1,500 a year of a gear wheel, please, for the roll axis of a robot's wrist.

It is screwed to the hollow input of a reducer. That input ends in a Ø90 flange with a Ø55.94 spigot, 6 mm long, and six M6 threads on a Ø74 circle, 12 mm deep. Take the flange's face as zero and measure away from the reducer.

A pinion of module 2 with 20 teeth runs 80 mm off the axis; its teeth lie between −1 and 19 mm. The ratio is 3. A rotating hub of Ø42 passes through the middle, and from 23 mm on another wheel turns on the same axis, so nothing may stand out that far. The screws go in from that side before the other wheel is fitted.

The pinion brings 30 N m at its peak, in both directions, at up to 5,500 rpm. Everything runs in oil.

Three times 20 teeth gives 60, so the wheel is Ø124 over its tips. It is 18 mm wide, 1 mm less than the pinion's teeth at each end, and leaves 5 mm to the next wheel.

At this speed the teeth must run true to the bore. The blank is turned from tempered 42CrMo4, its bore is ground to Ø55.95 to 55.96, and the teeth are finish-hobbed on that bore. Nitriding then hardens the flanks with almost no distortion. The bore is masked from it, as a nitrided skin would close it by about 0.01 mm. The bore sits on the flange's spigot and leaves 7 mm round the hub that passes through. A plain Ø56 on Ø55.94 would let the wheel sit 0.03 mm off the axis, and its teeth would then run out by 0.06 mm. The closer bore leaves 0.02 mm of play at most, which adds no more than 0.02 mm of run-out.

Six M6 carry the torque by friction. At about 9.5 kN each they hold 6 × 9,500 × 0.12 × 0.037 = 250 N m, against a peak of 90. Their heads sit in flat-bottomed holes 7 mm deep, just below the surface, which leaves 11 mm of steel under them. Some 15 mm remain between these holes and the tooth roots, so the rim stays stiff.

CAD program (build123d, mm):

```python
"""Gear 4. The flange's face is at z = -362, and the brief's measures run from there toward -z."""

import math
from typing import NamedTuple
from build123d import *

class Seat(NamedTuple):
    """A round recess, bore or face, milled from `side` between two levels. `free` is the diameter that is already open."""

    name: str
    side: str
    centre: tuple
    d: float
    top: float
    floor: float
    free: float = 0
    lead: float = 0  # lead-in chamfer of a fit
    solid: bool = False  # cut from the solid, not from a cast recess


class Track(NamedTuple):
    """A milled land or slot, `d` wide along a line of points."""

    name: str
    side: str
    points: list
    d: float
    top: float
    floor: float


class Sector(NamedTuple):
    """A part of a round rim, milled to `d` between two angles."""

    name: str
    side: str
    centre: tuple
    d: float
    angles: tuple
    top: float
    floor: float


class Undercut(NamedTuple):
    """A closed groove in a bore, which is `mouth` across."""

    name: str
    side: str
    centre: tuple
    d: float
    top: float
    floor: float
    mouth: float


class Holes(NamedTuple):
    """Like holes from `side`: drilled, tapped or reamed."""

    name: str
    side: str
    points: list
    d: float
    top: float
    depth: float
    kind: str = "drill"  # or tap, ream, flat
    through: bool = False
    pitch: float = 0


class Turned(NamedTuple):
    """A round piece along z: (diameter, z where it ends) steps from `start`, and grooves (diameter, from, to)."""

    start: float
    outside: list
    inside: list = []
    grooves: list = []
    edge: float = 0.5
    leads: tuple = ()  # (diameter, z) of the edges over which a seal is pushed
    reliefs: tuple = ()  # grooves in the bore, into which a slotting or threading tool runs out


def outward(side):
    return 1 if side[0] == "+" else -1


def polar(r, angle, centre=(0, 0)):
    return (centre[0] + r * math.cos(math.radians(angle)), centre[1] + r * math.sin(math.radians(angle)))


def circle_of(screws, centre=(0, 0), half_step=True):
    _, pitch_circle, count = screws
    return [polar(pitch_circle / 2, 360 / count * (k + half_step / 2), centre) for k in range(count)]


O = (0, 0)
END_MILL = 20
SEAL_LEAD = (1.5, 4)  # the cone that leads a seal in, ISO 5597
PITCH = {3: 0.5, 4: 0.7, 5: 0.8, 6: 1, 8: 1.25, 10: 1.5, 12: 1.75, 16: 2, 20: 2.5, 24: 3, 75: 2}
TAP_DRILL = {3: 2.5, 4: 3.3, 5: 4.2, 6: 5, 8: 6.8, 10: 8.5, 12: 10.2, 16: 14, 20: 17.5, 24: 21}
CLEAR = {3: 3.4, 4: 4.5, 5: 5.5, 6: 6.6, 8: 9, 10: 11, 12: 13.5, 16: 17.5, 20: 22, 24: 25}
BACKLASH = 0.08  # off each gear
INPUT_GEARS = (2, 20, 60)  # module, teeth of pinion and wheel
GEARS_4 = (-380, -362)
GEAR_4_SCREWS, GEAR_4_PILOT = (6, 74, 6), 55.955  # the bore is ground to 55.95 to 55.96, and masked from nitriding


def tip_d(module, teeth):
    return module * (teeth + 2)


WHEEL_D = tip_d(INPUT_GEARS[0], INPUT_GEARS[2])
GEAR_4 = Turned(GEARS_4[0], [(WHEEL_D, GEARS_4[1])], [(GEAR_4_PILOT, GEARS_4[1])])
GEAR_4_CUTS = [
    Holes("screws", "-Z", circle_of(GEAR_4_SCREWS), CLEAR[6], GEARS_4[0], GEARS_4[1] - GEARS_4[0], through=True),
    Holes("their heads", "-Z", circle_of(GEAR_4_SCREWS), 11, GEARS_4[0], 7, "flat"),
]
ACROSS = {"X": Plane.YZ, "Y": Plane.XZ, "Z": Plane.XY}
ALONG = {"X": Vector(1, 0, 0), "Y": Vector(0, 1, 0), "Z": Vector(0, 0, 1)}
CUT = Mode.SUBTRACT


def spot(axis, centre, level):
    return ACROSS[axis].from_local_coords(centre) + ALONG[axis] * level


def level_plane(axis, level):
    return Plane(ALONG[axis] * level, ACROSS[axis].x_dir, ACROSS[axis].z_dir)


def outline(points, radius=0):
    with BuildSketch() as sketch:
        clockwise = sum(a[0] * b[1] - a[1] * b[0] for a, b in zip(points, [*points[1:], points[0]])) < 0
        Polygon(*(points[::-1] if clockwise else points), align=None)
        if radius:
            fillet(sketch.vertices(), radius)
    return sketch.sketch


def discs(points, d):
    with BuildSketch() as sketch:
        with Locations(*points):
            Circle(d / 2)
    return sketch.sketch


def band(points, width):
    with BuildSketch() as sketch:
        for a, b in zip(points, points[1:]):
            with Locations(((a[0] + b[0]) / 2, (a[1] + b[1]) / 2)):
                SlotCenterToCenter(math.dist(a, b), width, rotation=math.degrees(math.atan2(b[1] - a[1], b[0] - a[0])))
    return sketch.sketch


def bent_band(centre, radius, angles, width):
    with BuildSketch() as sketch:
        with BuildLine(mode=Mode.PRIVATE) as middle:
            CenterArc(centre, radius, angles[0], angles[1] - angles[0])
        SlotArc(middle.wire(), width)
    return sketch.sketch


def pad(axis, sketch, a, b, mode=Mode.ADD):
    """Extrudes a sketch from level a to level b."""
    return extrude(level_plane(axis, min(a, b)) * sketch, abs(b - a), ALONG[axis], mode=mode)


def bore(axis, points, d, a, b):
    pad(axis, discs(points, d), a, b, CUT)


def spun(axis, points, blend=0, mode=Mode.ADD):
    """Revolves (radius, level) points; `blend` rounds all corners but the first two and the last."""
    with BuildSketch() as sketch:
        add(outline(points))
        if blend:
            fillet([v for v in sketch.vertices() if any(math.dist((v.X, v.Y), p) < 1e-6 for p in points[2:-1])], blend)
    radial = ACROSS[axis].from_local_coords(polar(1, -100))
    return revolve(Plane(O, radial, radial.cross(ALONG[axis])) * sketch.sketch, Axis(O, ALONG[axis]), mode=mode)


def pilot_drill(holes):
    """Diameter and depth of the drilled hole that comes first."""
    if holes.kind == "tap":
        pitch = holes.pitch or PITCH[holes.d]
        return (holes.d - holes.pitch if holes.pitch else TAP_DRILL[holes.d]), holes.depth + (4 if holes.through else 3) * pitch
    if holes.kind == "ream":
        return holes.d - (0.3 if holes.d > 5 else 0.1), holes.depth + 2
    return holes.d, holes.depth + holes.through


def full_depth(holes):
    """How deep the hole has its full diameter."""
    return holes.depth + holes.through * (2 * (holes.pitch or PITCH[holes.d]) if holes.kind == "tap" else 1)


def machine(cuts, place=Location()):
    """Takes seats, lands and holes out of the piece that is being built."""
    seats, holes = [], []
    for cut in cuts:
        axis, out = cut.side[1], outward(cut.side)
        if isinstance(cut, Track):
            seats.append(pad(axis, band(cut.points, cut.d), cut.top + out * 0.5, cut.floor, Mode.PRIVATE))
        elif isinstance(cut, Sector):
            seats.append(pad(axis, bent_band(cut.centre, (cut.d + END_MILL) / 2, cut.angles, END_MILL), cut.top + out * 0.5, cut.floor, Mode.PRIVATE))
        elif isinstance(cut, Undercut):
            seats.append(pad(axis, discs([cut.centre], cut.d), cut.top, cut.floor, Mode.PRIVATE))
        elif isinstance(cut, Seat):
            r, depth = cut.d / 2, abs(cut.top - cut.floor)
            mouth = [(r + cut.lead + 0.5, 0.5), (r, -cut.lead)] if cut.lead else [(r, 0.5)]
            seat = spun(axis, [(r, out * z) for r, z in [(0, 0.5), *mouth, (r, -depth), (0, -depth)]], mode=Mode.PRIVATE)
            seats.append(Pos(spot(axis, cut.centre, cut.top)) * seat)
        else:
            drill, depth = pilot_drill(cut)
            point = 0 if cut.kind == "flat" else drill / 2 / math.tan(math.radians(59))
            shape = [(0, 0.5), (cut.d / 2, 0.5), (cut.d / 2, -full_depth(cut)), (drill / 2, -full_depth(cut)), (drill / 2, -depth), (0, -depth - point)]
            hole = spun(axis, [(r, out * z) for r, z in dict.fromkeys(shape)], mode=Mode.PRIVATE)
            holes += [Pos(spot(axis, p, cut.top)) * hole for p in cut.points]
    for tools in (seats, holes):
        if tools:
            add([place * tool for tool in tools], mode=CUT)


def contour(start, steps, edge, way, leads=()):
    """(radius, z) along a row of steps, with a chamfer on each edge that stands out, but in a bore only at its ends; way is 1 outside and -1 in a bore."""
    points, z = [], start
    for k, (d, end) in enumerate(steps):
        for level, along, other in ((z, 1, k - 1), (end, -1, k + 1)):
            rise = way * (d - steps[other][0]) / 2 if 0 <= other < len(steps) else 99
            blind = way < 0 and 0 <= other < len(steps)
            if d and rise > 1.5 * edge and not blind:
                deep, long = SEAL_LEAD if (d, level) in leads else (edge, edge)
                points += [(d / 2 - way * deep, level), (d / 2, level + along * long)][::along]
            else:
                points.append((d / 2, level + along * (abs(rise) < 0.05) * (rise < 0)))  # a taper leads onto a press seat
        z = end
    return points


def turn(piece):
    """Revolves a turned piece into the part that is being built."""
    inside = piece.inside or [(0, piece.outside[-1][1])]
    spun("Z", contour(piece.start, piece.outside, piece.edge, 1, piece.leads) + contour(piece.start, inside, min(piece.edge, 1), -1, piece.leads)[::-1])
    for d, a, b in piece.grooves:
        pad("Z", discs([O], d + 12) - discs([O], d), a, b, CUT)
    for d, a, b in piece.reliefs:
        bore("Z", [O], d, a, b)


def flank(module, teeth, backlash):
    """(radius, half the gap's angle) up an involute flank of 20 degrees."""
    base, pressure = module * teeth / 2 * math.cos(math.radians(20)), math.radians(20)
    radii = [module * (teeth / 2 + k) for k in (-1.25, -0.6, -0.2, 0.3, 0.7, 1.15)]
    rolls = [math.acos(min(1, base / r)) for r in radii]
    return [(r, (math.pi / 2 + backlash / module) / teeth + math.tan(a) - a - math.tan(pressure) + pressure) for r, a in zip(radii, rolls)]


def tooth_gap(module, teeth, backlash=BACKLASH):
    """One gap of a spur gear, on +x."""
    side = [polar(r, math.degrees(a)) for r, a in flank(module, teeth, backlash)]
    other = [(u, -v) for u, v in side]
    with BuildSketch() as gap:
        with BuildLine():
            Spline(*side[1:])
            Spline(*other[1:])
            Polyline(side[1], side[0], other[0], other[1])
            Line(side[-1], other[-1])
        make_face()
    return gap.sketch


def cut_teeth(module, teeth, a, b, backlash=BACKLASH):
    gap = pad("Z", tooth_gap(module, teeth, backlash), a, b, Mode.PRIVATE)
    with PolarLocations(0, teeth, 180 / teeth):
        add(gap, mode=CUT)


with BuildPart() as gear:
    turn(GEAR_4)
    machine(GEAR_4_CUTS)
    cut_teeth(*INPUT_GEARS[::2], *GEARS_4)

result = gear.part
```
